Base plate of a three-tower printer; 1,500 a year. Datum: machine axis, x right, y rearward, mm.

Three 20 x 20 towers pass through at radius 155, one at the rear, 120° apart. Outward along each radius:
- 114: 8 thick upright plate below, 12 wide tab, M3 screws at ±22; pushes up with 60 N
- 130: belt 6 wide, strands 14 apart overall
- 175: 8 thick plate, 16 wide tongue, M3 at ±14.5

Bed 18.5 above this plate, up to 110 °C, with 3 of insulation under its heater: three sliding M3 screws, radius 102, at 107°, 227°, 347° from x.

Hung below on M3: controller, 49 x 84 about (8, −53); supply, 140 x 32 about (0, 28).

Two 8 thick panel cheeks: tabs 14 long at (±58, −77), M3 at (±58, −102).

Socket plate, 8 thick: tab 12 long at (−63.9, 85.4), lying at 60° to x, M3 21 to each side.

Leads pass at (−44, −83) and (−26, 150).

Every interface is a hole or slot straight through, so one laser-cut sheet does the whole job without a tool. I take 8 mm acrylic, as thick as the plates that tab into it. It softens near 100 °C, so it relies on the bed's gap and insulation.

The outline is a triangle with 25 mm corner radii. It reaches 196 mm at each tower, which leaves 17 mm of plate outside the tongue's slot. Slots are 0.2 mm larger than the tabs and towers. Acrylic sold as 8 mm can be thicker than the slots are wide, so the sheets are measured, and only those of 7.7 to 8.1 mm are cut.

The belt's window is 22 x 13 mm, so each strand clears its sides by 4 mm, and its inner edge, the nearest, by 2.5 mm. It leaves 6.4 mm of plate to the inner tab's slot and 7.4 mm to the tower's hole.

The bed's screws get 3.6 mm holes. From 25 to 110 °C the aluminium bed grows 102 × 0.000023 × 85 = 0.2 mm at each screw, and the hole gives 0.3 mm, so they still slide. Other M3 holes are 3.4 mm, and the leads' holes 12 mm.

The part in CadQuery (millimetres):

```python
"""Deck."""

import math
import cadquery as cq

TOWER_ANGLES = {"A": 120, "B": 240, "C": 0}
PLATE = 8
PLAY = 0.2  # of a tab in its slot
M3_CLEAR = 3.4
TOWER_R, TOWER = 155, 20
CORNER_AT, CORNER_R = 171, 25
TAB = 12
BELT_WINDOW = (22, 13)
CABLE_HOLE = 12
BED_LEAD_HOLE, LOOM_HOLE = (-44, -83), (-26, 150)
MOTOR_FACE = 110
MOTOR_PLATE_SCREW = 22
END_FACE = 179
END_PLATE_SCREW = 14.5
TONGUE_W = 16
BELT_Y = 130
BED_SCREW_R, BED_SCREW_ANGLE = 102, 107
BED_SCREW_HOLE = 3.6  # the screws slide in the deck, with room for the hot bed's growth
BED_SCREWS = [(BED_SCREW_R * math.cos(math.radians(a)), BED_SCREW_R * math.sin(math.radians(a))) for a in range(BED_SCREW_ANGLE, 360, 120)]
CHEEK_X = 58
CHEEK_TAB = 14
CHEEK_DECK_SCREW = -102
CHEEK_DECK_TAB = -77
CONTROLLER_AT = (8, -53)
CONTROLLER_HOLES = (49, 84)
SUPPLY_AT = (0, 28)
SUPPLY_HOLES = (140, 32)
USB_SIDE = 60
USB_FACE = 102
USB_AT = 42
USB_PLATE_SCREW = 21


def both(x, y):
    return [(-x, y), (x, y)]


def grid(centre, spacing):
    return [(centre[0] + i * spacing[0] / 2, centre[1] + j * spacing[1] / 2) for i in (-1, 1) for j in (-1, 1)]


deck = (
    cq.Workplane("XY")
    .polygon(3, 2 * CORNER_AT)
    .offset2D(CORNER_R)
    .extrude(PLATE)
    .rotate((0, 0, 0), (0, 0, 1), 90)
)

belt_window = (
    cq.Workplane("XY")
    .box(*BELT_WINDOW, PLATE, centered=(True, True, False))
    .edges("|Z")
    .fillet(2)
    .translate((0, BELT_Y + 1, 0))
)
tower_holes = (
    cq.Workplane("XY")
    .moveTo(0, TOWER_R)
    .rect(TOWER + PLAY, TOWER + PLAY)
    .moveTo(0, MOTOR_FACE + PLATE / 2)
    .rect(TAB + PLAY, PLATE + PLAY)
    .moveTo(0, END_FACE - PLATE / 2)
    .rect(TONGUE_W + PLAY, PLATE + PLAY)
    .extrude(PLATE)
    .pushPoints(both(MOTOR_PLATE_SCREW, MOTOR_FACE + PLATE / 2) + both(END_PLATE_SCREW, END_FACE - PLATE / 2))
    .circle(M3_CLEAR / 2)
    .extrude(PLATE)
    .union(belt_window)
)
for angle in TOWER_ANGLES.values():
    deck = deck.cut(tower_holes.rotate((0, 0, 0), (0, 0, 1), angle))

deck = (
    deck.pushPoints(both(CHEEK_X, CHEEK_DECK_TAB))
    .rect(PLATE + PLAY, CHEEK_TAB + PLAY)
    .cutThruAll()
    .pushPoints([BED_LEAD_HOLE, LOOM_HOLE])
    .circle(CABLE_HOLE / 2)
    .cutThruAll()
    .pushPoints(BED_SCREWS)
    .circle(BED_SCREW_HOLE / 2)
    .cutThruAll()
    .pushPoints(both(CHEEK_X, CHEEK_DECK_SCREW) + grid(CONTROLLER_AT, CONTROLLER_HOLES) + grid(SUPPLY_AT, SUPPLY_HOLES))
    .circle(M3_CLEAR / 2)
    .cutThruAll()
)

usb_holes = (
    cq.Workplane("XY")
    .rect(TAB + PLAY, PLATE + PLAY)
    .extrude(PLATE)
    .pushPoints(both(USB_PLATE_SCREW, 0))
    .circle(M3_CLEAR / 2)
    .extrude(PLATE)
    .translate((USB_AT, USB_FACE - PLATE / 2, 0))
    .rotate((0, 0, 0), (0, 0, 1), USB_SIDE)
)

result = deck.cut(usb_holes)
```
